A robot fingertip has a metal nail side and a soft pad with a touch sensor under it. This part holds pad and sensor to the nail side. Datum: the heel of the seam on the mid plane, z toward the tip, y toward the pad; mm.

- The nail side's seam rises from y 0 at z 0 to y 6.4 at z 23, the tip.
- Two 1.4 mm tapping screws, 4 long, come through it along +y. Their heads bear at y 1.8, z 10.6 and at y 3.5, z 18.4.
- The sensor, 7 × 17 × 0.5, has its face on a line from y 5.1 at z 0 to y 8.1 at z 17. It starts 3.8 along that line; its 1.5 wide tail leaves at the heel, toward the nail side.
- The silicone pad is 13.7 wide and has an inward lip along its sides and round its nose, 0.6 thick and 1.0 deep at the heel, falling to 0.5 at the nose, which must be held all round without glue.
- The pad bears 78 N. 4,000 a year.

The sensor needs a stiff, flat bed, and the pad needs something to snap round. One block does both. I mould it in glass-filled PBT, which is stiff and takes tapping screws.

Its top is a flat that follows the sensor's slope, 0.5 mm below the sensor's face. In plan it is 11.2 mm wide at the heel, 10.5 mm at the flat, and rounded at the nose, so the pad has about 1 mm of silicone at its sides. The flat's two corners at the heel are the exception: the pad's skin is only 10.3 mm wide at that height, so over sharp edges the silicone would run out to nothing. The flat's long edges therefore have a chamfer, 1 mm at the heel and running out after 5 mm, which narrows the flat to 8.5 mm at the heel. The pad's designer is asked to let its inside follow the chamfer. That leaves about 0.5 mm of silicone there. Along the seam runs a rebate, 0.6 mm high. It is 1.0 mm deep at the heel, but the block's sides lean in by 5°, which leaves only 0.5 mm at the nose. The pad's lip snaps into it, and the screws then trap the lip against the nail side. The nose is where the lip is held least, so the first pads must be pulled there. If the lip slips out, the rebate and the lip go 0.5 mm deeper round the nose, which still leaves 0.7 mm of plastic before the pilot hole.

The two pilot holes are 1.15 mm. The screws' points end at least 0.2 mm under the sensor. At the heel, where the block is thickest, it is hollowed from below. A 3 mm slot there lets the sensor's tail drop into the hollow and leave toward the joint. The pad has no lip across the heel, so by its lip alone it isn't held all round: its edge there can lift. The pad's designer is therefore asked for two tabs, 1.5 mm wide and 0.6 mm thick, that hook 1 mm under the hollow's roof, one on each side of the slot. The roof's edge stands 0.6 mm back to make room for them. The first pads must be pulled there too.

The model, in build123d:

```python
"""Finger carrier. Origin on the fingertip's joint: the brief's datum lies at y -6.7, z 21.3."""

import math
from collections import namedtuple
from functools import cache
from build123d import *

Eye = namedtuple("Eye", "a b r")
DRAFT = 1.0  # degrees, on cast and moulded walls
SHUT_OFF = 3  # degrees, on the edges of openings, where core and cavity shut on each other
LONG = 44.3
TIP_ROWS = [(27, -12.2, -6.5, -1.2, 6.85), (24, -12.15, -6.5, -1.2, 6.85), (21, -11.7, -6.2, -0.1, 6.85), (17, -10.1, -5.1, 1.4, 6.85), (10, -6.9, -3.1, 2.9, 6.7),
            (5, -4.7, -1.7, 2.9, 6.35), (2.5, -3.6, -1, 2.5, 5.7), (1, -2.6, -0.6, 1.8, 4.6), (0.3, -1.7, -0.4, 1, 3.3), (0, -1.1, -0.3, 0.4, 2.1)]
ROOT_ROWS = [(-2.2, -11.4, -4.2, 2.3, 4.9), (0.2, -12.2, -4.2, 2.1, 6.6), (3.5, -12.2, -4.2, 1.9, 6.85)]
SEAM_KNEE, SEAM_TIP = -6.7, -0.3  # y where the pad begins, and at the tip
OUTER_ROOT = [(-14, 1.6), (-10, -1.7, 2), (-7.4, -1.7, 2), (-4.2, 2.6, 3)]
PAD_L, NAIL_SCREWS = 23, (4.6, 12.4)  # from the tip
LUG_ROOT = 4.7
SENSOR = (7, 17, 0.5)  # tactile element in each tip, round at its nose
PAD_LIP, PAD_LIP_IN = 0.6, 1.1  # the pad's rim turns in under its carrier: how thick, and how far in from the carrier's outline at its base
FLAT_HEEL = ((-1, 4.1), (6, 5.2))  # two places along the flat, and its half width there between the heel's chamfers


def outline(corners, inset=0.0):
    """The face within corners and eyes, moved in by inset."""
    if sum(p[0] * q[1] - p[1] * q[0] for p, q in zip(corners, corners[1:] + corners[:1])) < 0:
        corners = corners[::-1]
    sides, edges, ends = [], [], []
    for p, q in zip(corners, corners[1:] + corners[:1]):
        r0, r1 = (c.r if isinstance(c, Eye) else 0 for c in (p, q))
        a, b = Vector(*p[:2]), Vector(*q[:2])
        way = (b - a).normalized().rotate(Axis.Z, -math.degrees(math.asin((r1 - r0) / (b - a).length)))
        out = Vector(way.Y, -way.X)
        sides.append((a + out * (r0 - inset), way, b + out * (r1 - inset)))
    for c, (_, before, a), (b, after, _) in zip(corners, sides[-1:] + sides, sides):
        if not isinstance(c, Eye):
            turn = math.atan2(before.cross(after).Z, before.dot(after))
            tip = a + before * (-inset * math.tan(turn / 2))
            run = (c[2] - math.copysign(1, turn) * inset) * abs(math.tan(turn / 2)) if len(c) > 2 else 0
            a, b = tip - before * run, tip + after * run
        ends.append((a, b))
        edges.append([Edge.make_tangent_arc(a, before, b)] if (b - a).length > 1e-6 else [])
    lines = [Edge.make_line(p[1], q[0]) for p, q in zip(ends, ends[1:] + ends[:1])]
    return Face(Wire([e for arc, line in zip(edges, lines) for e in (*arc, line)]))


PLANES = {"x": (Plane.YZ, Vector(1, 0, 0)), "y": (Plane.XZ, Vector(0, 1, 0)), "z": (Plane.XY, Vector(0, 0, 1))}


def sketch(axis, at, corners, inset=0.0):
    """An outline across that axis: (y, z) across x, (x, z) across y, (x, y) across z."""
    plane, way = PLANES[axis]
    return Pos(way * at) * (plane * outline(corners, inset))


def drafted(axis, start, end, corners, draft=DRAFT):
    """The two sketches of a prism that narrows from start to end."""
    return [sketch(axis, start, corners), sketch(axis, end, corners, abs(end - start) * math.tan(math.radians(draft)))]


def rectangle(a0, a1, b0, b1, r=None):
    return [(a, b, r) if r else (a, b) for a, b in ((a0, b0), (a1, b0), (a1, b1), (a0, b1))]


def post(at, way, d, length, draft=DRAFT):
    """A round boss or core pin that narrows along way."""
    plane, less = Plane(Vector(at), z_dir=way), length * math.tan(math.radians(draft))
    return Solid.make_cone(d / 2, d / 2 - less, length, plane) if draft else Solid.make_cylinder(d / 2, length, plane)


def bores(holes):
    """What the drills, reamers, taps and countersinks take away."""
    cuts = []
    for h in holes:
        r, depth = h.get("ream", h["d"]) / 2, h["depth"]
        wide = h.get("tap", 2 * r) / 2
        mouth = max(h.get("countersink", 0) / 2, wide)
        half = [(0, -0.4), (mouth, -0.4), *([(mouth, 0), (wide, mouth - wide)] if mouth > wide else []),
                *([(wide, h["tap_depth"]), (r, h["tap_depth"])] if "tap" in h else []), (r, depth), (0, depth + (0 if h.get("angle") == 180 else 0.6 * r))]
        cuts.append(Plane(h["at"], z_dir=h["along"]) * Solid.revolve(sketch("y", 0, half), 360, Axis.Z))
    return cuts


def heading(p, q):
    """Degrees from +Z toward +Y of the line from p to q."""
    return math.degrees(math.atan2(q[0] - p[0], q[1] - p[1]))


def lying(p, angle=0.0, x=0.0):
    """A place at p whose Z is turned by angle toward +Y."""
    return Pos(x, *p) * Rot(-angle, 0, 0)


def outer_rows(length):
    return ROOT_ROWS + [(length - t, *rest) for t, *rest in TIP_ROWS if length - t > ROOT_ROWS[-1][0] + 4]


def outer_seam(length):
    """Where nail side and pad side meet, from the root to beyond the tip."""
    return [(OUTER_ROOT[-1][0], LUG_ROOT + 1), (SEAM_KNEE, length - PAD_L), (SEAM_TIP + 2 * (SEAM_TIP - SEAM_KNEE) / PAD_L, length + 2)]


def seam_at(seam, z):
    (y0, z0, *_), (y1, z1, *_) = next((p, q) for p, q in zip(seam, seam[1:]) if z <= q[1])
    return y0 + (y1 - y0) * (z - z0) / (z1 - z0)


NAIL_SEATS = [(NAIL_SCREWS[0], -3.2, 4), (NAIL_SCREWS[1], -4.9, 4)]  # from the tip, y of the head, length of the screw
NAIL_PILOT_D = 1.15
Tip = namedtuple("Tip", "rows seam start end face core screws sensor_from")
FINGER_TIP = Tip(outer_rows(LONG), outer_seam(LONG), LONG - PAD_L, LONG, ((-1.6, LONG - PAD_L), (1.4, LONG - 6)),
                 [(-5.7, LONG - PAD_L - 2), (5.7, LONG - PAD_L - 2), (5.2, LONG - 1.7, 4.4), (-5.2, LONG - 1.7, 4.4)], [(LONG - t, y, n) for t, y, n in NAIL_SEATS], 3.8)


def sensor_place(tip):
    """The sensor's face; it is stuck on the carrier's flat top, and reaches its nose."""
    return lying(tip.face[0], heading(*tip.face)) * Pos(0, 0, tip.sensor_from + SENSOR[1] / 2)


def carrier_core(tip, below):
    """What the pad lies round, with a rebate along the seam in which the nail screws trap the pad's lip"""
    seam = [p[:2] for p in tip.seam]
    with BuildPart() as core:
        loft(drafted("y", below, below + 13, tip.core, 5), ruled=True)
        with Locations(sensor_place(tip) * Pos(0, -SENSOR[2], 0)):
            Box(30, 30, 60, align=(Align.CENTER, Align.MIN, Align.CENTER), mode=Mode.SUBTRACT)
        for side in (-1, 1):  # chamfers that run out along the flat: at the heel the pad's skin is narrower than the core
            ends = [sketch("z", z, [(side * (x - 1), 1 - SENSOR[2]), (side * (x + 2), 1 - SENSOR[2]), (side * (x + 2), -2 - SENSOR[2])]) for z, x in FLAT_HEEL]
            loft([lying(tip.face[0], heading(*tip.face)) * end for end in ends], ruled=True, mode=Mode.SUBTRACT)
        with BuildPart(mode=Mode.SUBTRACT):
            extrude(sketch("x", 0, [(y + PAD_LIP, z) for y, z in seam] + [(-20, seam[-1][1]), (-20, seam[0][1])]), 9, both=True)
            extrude(sketch("y", below - 1, tip.core, PAD_LIP_IN), 14, (0, 1, 0), mode=Mode.SUBTRACT)
    return core.part


def above(seam, start):
    return [(seam_at(seam, start), start)] + [p for p in seam if p[1] > start + 0.01] + [(8, seam[-1][1]), (8, start)]


def pilot_holes(tip):
    return [post((0, y, z), (0, 1, 0), NAIL_PILOT_D, n + 3, 0) for z, y, n in tip.screws]


@cache
def pad_carrier_form():
    tip = FINGER_TIP
    with BuildPart() as carrier:
        add(carrier_core(tip, -7))
        extrude(sketch("x", 0, above(tip.seam, tip.start)), 9, both=True, mode=Mode.INTERSECT)
        extrude(sketch("y", -4, rectangle(-1.5, 1.5, tip.start - 1, tip.start + tip.sensor_from + 0.2)), 4, (0, 1, 0), mode=Mode.SUBTRACT)  # the sensor's tail
        extrude(sketch("y", -4, rectangle(-3.4, 3.4, tip.start - 1, tip.start + PAD_LIP)), 4, (0, 1, 0), mode=Mode.SUBTRACT)  # the pad's two tabs, as thick as its lip
    with BuildPart() as room:
        loft(drafted("y", -8, -3.2, rectangle(-3.8, 3.8, tip.start - 1, tip.start + 7.5, 1), SHUT_OFF), ruled=True)
        add(pilot_holes(tip))
    return carrier.part, room.part


form = pad_carrier_form()
holes = ()
side = 1

outer, room = form
with BuildPart() as piece:
    add(outer)
    if room:
        add(room, mode=Mode.SUBTRACT)
    if holes:
        add(bores(holes), mode=Mode.SUBTRACT)
    if side < 0:
        mirror(about=Plane.YZ, mode=Mode.REPLACE)

result = piece.part
```
